At each end of a gantry drive, a short shaft takes torque from a coupling and turns a toothed-belt pulley between two bearings. Positions in mm along the axis, from the pulley's middle, plus being outboard.

- Clamp coupling, bore 15: its half for this shaft spans -78 to -58.
- Two 6202 bearings, 15 x 35 x 11, C3 clearance, at -35 to -24 and 17 to 28 on the machine's right, at -38 to -27 and 14 to 25 on its left. Inner rings are pressed on; blocks reach from -38 to -24 and from 14 to 28.
- Pulley, bore 15, from -19.5 to 12.5, held by one M4 set screw at -16.
- Torque 3.6 N m, reversing; belt pull up to 450 N; 240 rpm.
- The pulley must come off again for service.
- Dusty, smoky air. Make 400 a year.

Bearings, coupling and pulley all have a 15 mm bore, so the shaft is one diameter, 106 mm long, from -77 to 29. It enters the coupling by 19 mm.

Strength isn't critical. The belt pulls between bearings 52 mm apart, so the moment is 450 x 29.5 x 22.5 / 52 = 5.7 N m and the stress 5,740 / 331 = 17 MPa. Plain C45 does that easily.

Fit matters more. Two journals, each 14 mm long to suit the bearings of either side, are turned 0.008 mm over size for the press fit. The pulley is eased over the outer one and then sits on plain 15 mm. A milled flat, 0.5 mm deep from -21 to -10, takes the set screw. The burr that the screw raises stays below the round, so the pulley comes off again. Ends have 0.5 mm chamfers to start the bearings, and zinc plating keeps off rust.

Zinc 5 to 8 µm thick adds 0.010 to 0.016 mm to a diameter, which would bind the pulley and overstretch the inner rings. So the plain lengths are turned 0.02 mm under size before plating, and the journals get their last cut after it, to 15.008 mm. The rings cover most of that bare steel, and a wipe of oil guards the rest. The model shows the finished sizes.

The model, in FreeCAD:

```python
"""End stub. z runs outboard from the machine's middle; the pulley's middle is at z = 918."""

import FreeCAD as App
import Part
from FreeCAD import Vector

LEAD_IN = 0.5
SHAFT_D = 15
FLAT = 0.5
SHAFT_PRESS = 0.008
BEARING_BLOCK_T = 14
BEARING_BLOCK_XS = (887, 939)
COUPLING_XS = (69, 840)


def rod(d, z0, z1):
    return Part.makeCylinder(d / 2, z1 - z0, Vector(0, 0, z0))


def shaft(d, start, end, flats, journals=()):
    """Along z, with journals for its bearings, and flats toward +x for set screws."""
    piece = rod(d, start, end)
    piece = piece.makeChamfer(LEAD_IN, [e for e in piece.Edges if isinstance(e.Curve, Part.Circle)])
    for span in journals:
        piece = piece.fuse(rod(d + SHAFT_PRESS, *span)).removeSplitter()
    for z0, z1 in flats:
        piece = piece.cut(Part.makeBox(d / 2 + FLAT, 2 * d, z1 - z0, Vector(d / 2 - FLAT, -d, z0)))
    return piece


END_JOURNALS = [(x - BEARING_BLOCK_T / 2, x + BEARING_BLOCK_T / 2) for x in BEARING_BLOCK_XS]
END_STUB, END_FLATS = (COUPLING_XS[1] + 1, END_JOURNALS[1][1] + 1), [(897, 908)]

result = shaft(SHAFT_D, *END_STUB, END_FLATS, END_JOURNALS)
Part.show(result)
```
